Design the plate that clamps the sheet round a punch and holds it down while the punch withdraws. It closes the lower end of a cylindrical holder. Heights run from the holder's seat toward the sheet.

- Sheet face at 26 mm; 16.8 kN at up to 400 hits a minute.
- Holder: recess 66.5 mm wide and 7 mm deep; M4 x 20 screws on a 60 mm circle, four from 22.5°, needing 8 mm in the holder.
- A 4 mm pin on that circle, at 45°, stands 4 mm out of the seat. The plate should fit either way round.
- Turret: bore 69.85 mm; 12 mm key at 180° or 270°, in a slot of the holder with its floor 30.2 mm from the axis and 1 mm corners.
- Blade: 47.63 x 6.35 mm, long side along 0°, guided with 0.04 mm total play.
- The 48.5 mm shoulder behind the blade, with its root radius, comes to 16.6 mm.
- 1,500 a year, and removed at each sharpening.

The sheet and the blade both wear this plate, so it is D2 at 58 HRC: turned, notched and drilled soft, then hardened and ground. The opening is wire-cut last, since 0.04 mm of play would not survive hardening.

A 49 mm cavity takes the punch's shoulder and ends at 18 mm, 1.4 mm beyond its nearest approach. That leaves an 8 mm land to guide the blade. Small 1.2 mm reliefs keep the blade's corners free.

The spigot is 66.48 mm wide and 7.2 mm long, so it seats on its end and not on the rim. The pin's slot is 4.02 mm wide and runs right across, which lets the plate go on either way round. For the same reason the key notches, 13.2 mm wide, include 0° and 90° as well as 180° and 270°; there are two more at 135° and 315°. Their 2.1 mm corners clear a square-ended key, which the corners of the holder's slot already keep outside 31 mm.

Counterbores put the screw heads' seats at 12 mm, so 8 mm of each screw reaches the holder and the heads stay well below the sheet face.

The part in CadQuery (millimetres):

```python
"""Stripper."""

from math import sqrt
import cadquery as cq

ROOT_R = 0.5  # in the pin's slot
FLANGE_EDGE = 0.3
RECESS_D, RECESS_H = 66.5, 7  # centres the stripper
SLOT_FLOOR = 30.2
SCREW_L = 20
SCREW_CIRCLE, SCREW_ANGLE, SCREWS = 60, 22.5, 4
SCREW_IN = 8
DOWEL_D = 4
DOWEL_ANGLE = 45
STRIPPER_D, STRIPPER_H, SPIGOT_H, SPIGOT_D = 69.7, 26, RECESS_H + 0.2, RECESS_D - 0.02
BLEND_R, BLEND_H = 9, 3.8
BLEND_D = STRIPPER_D - 2 * sqrt(BLEND_R**2 - (BLEND_R - BLEND_H) ** 2)
CAVITY_D, LAND = 49, 8  # the land guides the blade
NOTCH_W, NOTCH_ANGLES = 13.2, (0, 90, 135, 180, 270, 315)
NOTCH_R = 2.1
COUNTERBORE_D = 7.5
SCREW_HOLE_D = 4.5
DOWEL_SLOT_W, DOWEL_SLOT_H = DOWEL_D + 0.02, 5  # right across the spigot
BLADE_L, BLADE_W, BLADE_PLAY = 47.63, 6.35, 0.04
VENT_D = 1.2  # reliefs round the opening
VENTS = [(x * BLADE_L / 2, y * BLADE_W / 2) for x in (-1, 0, 1) for y in (-1, 1)] + [(BLADE_L / 2, 0)]

stripper = (
    cq.Workplane("XZ")
    .moveTo(0, STRIPPER_H)
    .lineTo(BLEND_D / 2, STRIPPER_H)
    .tangentArcPoint((STRIPPER_D / 2, STRIPPER_H - BLEND_H), relative=False)
    .lineTo(STRIPPER_D / 2, SPIGOT_H)
    .lineTo(SPIGOT_D / 2, SPIGOT_H)
    .lineTo(SPIGOT_D / 2, 0)
    .lineTo(CAVITY_D / 2, 0)
    .lineTo(CAVITY_D / 2, STRIPPER_H - LAND)
    .lineTo(0, STRIPPER_H - LAND)
    .close()
    .revolve(360, (0, 0, 0), (0, 1, 0))
    .faces("<Z").edges().chamfer(FLANGE_EDGE)
)

notch = (
    cq.Workplane("XY")
    .center(SLOT_FLOOR + NOTCH_W / 2, 0)
    .rect(NOTCH_W, NOTCH_W)
    .extrude(STRIPPER_H)
    .edges("|Z").fillet(NOTCH_R)
)
for angle in NOTCH_ANGLES:
    stripper = stripper.cut(notch.rotate((0, 0, 0), (0, 0, 1), angle))

opening = cq.Workplane("XY").rect(BLADE_L + BLADE_PLAY, BLADE_W + BLADE_PLAY).extrude(STRIPPER_H)
vents = cq.Workplane("XY").pushPoints(VENTS).circle(VENT_D / 2).extrude(STRIPPER_H)
stripper = stripper.cut(opening).cut(vents)

stripper = (
    stripper.faces(">Z").workplane(origin=(0, 0, STRIPPER_H))
    .polarArray(SCREW_CIRCLE / 2, SCREW_ANGLE, 360, SCREWS)
    .cboreHole(SCREW_HOLE_D, COUNTERBORE_D, STRIPPER_H - (SCREW_L - SCREW_IN))
)

dowel_slot = (
    cq.Workplane("XY")
    .box(2 * STRIPPER_D, DOWEL_SLOT_W, 2 * DOWEL_SLOT_H)
    .edges("|X").fillet(ROOT_R)
    .rotate((0, 0, 0), (0, 0, 1), DOWEL_ANGLE)
)

result = stripper.cut(dowel_slot)
```
